A satellite antenna on a drone's deck stands up for flight and lies down for transport. This part is its pivot. Datum: deck surface below the pivot axis; x toward the lying antenna, y across, z up; mm.

- The deck is 2.5 thick, with 3.4 mm holes at x −34 and 14, y 0, for M3 x 6 screws from below.
- The mast's end is a knuckle, 9 wide and 10 high, rounded about a 4.2 mm pivot hole at z 14. It turns 84° and must stand upright without a latch.
- An M4 screw through the knuckle, with a spring washer, sets its friction. A nut locks that screw from the far side.
- A careless hand may push the antenna backward with 10 N, 141 above the pivot.
- Rain and wash water. 100 a year.

Friction alone won't hold the mast against a push, so the foot has a post for the raised knuckle to lean on. Its face is 5 mm behind the pivot, half the knuckle's height, and rises 8 mm above it. A push of 10 N at 141 mm puts 1.41 / 0.008 = 176 N on the post's top. The back slopes down to the sole, which makes the post nearly 12 mm thick at the pivot's height.

One ear, 6 mm thick, is tapped M4 and leaves the other side open. The knuckle slides on from there, and the screw can be set and then locked by its nut.

The sole is 62 x 18 x 4 mm, tapped M3. The screws enter it by 3.5 mm and stay below its surface, clear of the lying mast. I mill it from 6061 on its side, which shapes sole, post and ear from one direction.

The part in CadQuery (millimetres):

```python
"""Mast foot."""

import cadquery as cq

INNER_R = 3.2  # left by a 6 mm cutter
MAST_PIVOT = 14
FOOT_FROM, FOOT_TO, FOOT_W, FOOT_T, FOOT_EAR, FOOT_STOP = -42, 20, 18, 4, 6, 8
FOOT_SCREWS = [(-34, 0), (14, 0)]
KNUCKLE_H = 10

back = -KNUCKLE_H / 2
top = MAST_PIVOT + FOOT_STOP

# the sole, and the post that the raised mast stands against
side = (
    cq.Workplane("XZ")
    .polyline([
        (FOOT_FROM, 0), (FOOT_TO, 0), (FOOT_TO, FOOT_T), (back, FOOT_T),
        (back, top), (back - 5, top), (back - 20, FOOT_T), (FOOT_FROM, FOOT_T),
    ])
    .close()
    .extrude(FOOT_W / 2, both=True)
    .edges(cq.selectors.BoxSelector((back - 21, -1, FOOT_T - 1), (back + 1, 1, FOOT_T + 1)))
    .fillet(INNER_R)
)

ear = (
    cq.Workplane("XZ", origin=(0, FOOT_W / 2, 0))
    .moveTo(0, top)
    .lineTo(back - 1, top)
    .lineTo(back - 1, 0)
    .lineTo(FOOT_TO, 0)
    .lineTo(FOOT_TO, FOOT_T)
    .lineTo(FOOT_STOP, FOOT_T)
    .lineTo(FOOT_STOP, MAST_PIVOT)
    .tangentArcPoint((0, top), relative=False)
    .close()
    .extrude(FOOT_EAR)
    .edges(cq.selectors.NearestToPointSelector((FOOT_STOP, (FOOT_W - FOOT_EAR) / 2, FOOT_T)))
    .fillet(INNER_R)
)

pivot_hole = (
    cq.Workplane("XZ", origin=(0, FOOT_W / 2, MAST_PIVOT))
    .circle(4 / 2)
    .extrude(FOOT_EAR)
)
screw_holes = cq.Workplane("XY").pushPoints(FOOT_SCREWS).circle(3 / 2).extrude(FOOT_T)

foot = side.union(ear).cut(pivot_hole).cut(screw_holes)

result = foot
```
